Coolant leaves the bath of a chiller through its floor and falls by hose to a pump. This part is the outlet. One per chiller, 400 a year.

Heights are from the underside of the bath floor.
- Floor: 304 stainless steel, 1.5 mm thick, with a 12.2 mm hole; the joint is welded.
- Below it, foam 20 mm thick with a 14.2 mm hole, then a steel shelf whose underside is at -21.5 mm, with a 22 mm hole. The bath is lowered into place with this part already on it.
- Hose: silicone, wire reinforced, 12 mm bore and 18 mm outside. It is pushed on from below the shelf and held by a clip 6 mm wide.
- Clear passage at least 8 mm.
- Water or glycol, -15 °C to room temperature, 0.2 bar at most.
- Nothing may stand above the floor inside the bath.

Welding into a 304 floor settles the material: the same steel, turned from bar and passivated with the bath.

A 12 mm spigot, 1.5 mm long, fills the floor's hole and ends flush inside. Below it the neck is 14 mm across. Its 1 mm shoulder sets the depth for welding, and it still passes the hole in the foam.

The neck is 23 mm long, so the hose tail starts 1.5 mm below the shelf. The hose can go fully home and its clip stays within reach.

The tail is 20 mm long and 12 mm in diameter, with two barbs of 13 mm and a tip narrowed to 11.2 mm to start the hose. The clip closes behind the barbs. They too pass through the foam when the bath is lowered.

A straight 9 mm bore gives the passage asked for and leaves a 1.5 mm wall in the tail, 1.1 mm at its tip.

The part in OpenSCAD (millimetres):

```openscad
// Bath stub.

$fn = 96;

BATH_FLOOR_T = 1.5;
HOSE = 12;
TAIL_L = 20;
STUB_NECK = 23;

// A body of revolution about z from [radius, z] corners.
module turned(outline) {
    rotate_extrude()
        polygon(outline);
}

// Outline of a hose tail that hangs from z = root, down to its tip.
function barbs(hose, root) =
    let (r = hose / 2, tip = root - TAIL_L)
    [
        [r, root],
        for (z = [tip + 10, tip + 5])
            each [[r, z + 1], [r + 0.5, z], [r, z - 3]],
        [r - 0.4, tip]
    ];

// From the spigot that is welded into the bath to the tip of the hose tail.
function stub_outline(hose) =
    let (r = hose / 2)
    [
        [r, BATH_FLOOR_T],
        [r, 0],
        [r + 1, 0],
        [r + 1, -STUB_NECK],
        each barbs(hose, -STUB_NECK)
    ];

turned([
    [HOSE / 2 - 1.5, BATH_FLOOR_T],
    each stub_outline(HOSE),
    [HOSE / 2 - 1.5, -STUB_NECK - TAIL_L]
]);
```
